- Job: support the main spring of a rubber hardness tester, and set the tip force at zero to within 0.025 N.
- It works on a spindle. From the spindle's lower end, the first 5.5 mm is plain, 3.3 mm in diameter, and an M4 x 0.5 thread follows up to 12 mm.
- The spring has a 6.0 mm bore, a 7.6 mm outside diameter and a rate of 2.3 N/mm. Its lower end sits nominally at 8.2 mm and presses with 3 N at rest, 9.9 N at the stop.
- Everything rises 3 mm in use. A fixed tube with an 8.8 mm bore starts at 13.2 mm.
- A 10.5 mm bore surrounds the nut, but is removed for setting.
- The setting must lock without harming the thread, and be reachable from the side with bench tools.
- 8,000 a year.

One turn of the M4 x 0.5 thread changes the force by 0.5 x 2.3 = 1.15 N, so 0.025 N is about 8°. On a 9.5 mm body that is 0.65 mm at the rim, which a hand can set. The body leaves 0.5 mm all round in the 10.5 mm bore.

Free-cutting brass suits a turned piece with a fine thread. The body is 7 mm long, and a 5.7 mm pilot stands 2 mm into the spring to centre it. At full lift the body is still 2 mm below the fixed tube.

Only the upper 5 mm is threaded. The lower 4 mm is bored to 4.2 mm, which puts an M2 set screw over the spindle's plain end, where its point cannot damage the thread. The wall there gives the screw 2.65 mm of metal. Two 1.5 mm blind holes take a tommy bar.

The part in OpenSCAD (millimetres):

```openscad
/* Spring nut. z = 0 is its lower face, nominally 1.2 mm above the spindle's lower end. */

$fn = 96;

eps = 0.01;

EDGE = 0.3;
TOMMY_D = 1.5;  // holes for a tommy bar or hook wrench
SCREW_D = 2;
NUT_THREAD = 4;
NUT_D = 9.5;
NUT_BODY_L = 7;
NUT_PILOT_D = 5.7;
NUT_L = 9;
NUT_MOUTH_D = 4.2;
NUT_MOUTH_L = 4;
NUT_SCREW_H = 2;
NUT_TOMMY_ANGLES = [210, 330];

// Places children at radius r and height z, with their z axis outward.
module radial(angle, r, z) {
    rotate([0, 0, angle])
        translate([r, 0, z])
            rotate([0, 90, 0])
                children();
}

// The room of a blind hole that goes down from z = 0.
module drilled_hole(d, depth) {
    rotate_extrude()
        polygon([
            [0, eps],
            [0, -depth - 0.3 * d],
            [d / 2, -depth],
            [d / 2, eps]
        ]);
}

module nut_body() {
    rotate_extrude()
        polygon([
            [NUT_MOUTH_D / 2, 0],
            [NUT_D / 2 - EDGE, 0],
            [NUT_D / 2, EDGE],
            [NUT_D / 2, NUT_BODY_L - EDGE],
            [NUT_D / 2 - EDGE, NUT_BODY_L],
            [NUT_PILOT_D / 2, NUT_BODY_L],
            [NUT_PILOT_D / 2, NUT_L - EDGE],
            [NUT_PILOT_D / 2 - EDGE, NUT_L],
            [NUT_THREAD / 2, NUT_L],
            [NUT_THREAD / 2, NUT_MOUTH_L],
            [NUT_MOUTH_D / 2, NUT_MOUTH_L]
        ]);
}

difference() {
    nut_body();

    radial(90, NUT_D / 2, NUT_SCREW_H)
        translate([0, 0, -NUT_D / 2])
            cylinder(d = SCREW_D, h = NUT_D / 2 + eps);

    for (a = NUT_TOMMY_ANGLES)
        radial(a, NUT_D / 2, NUT_SCREW_H)
            drilled_hole(TOMMY_D, TOMMY_D);
}
```
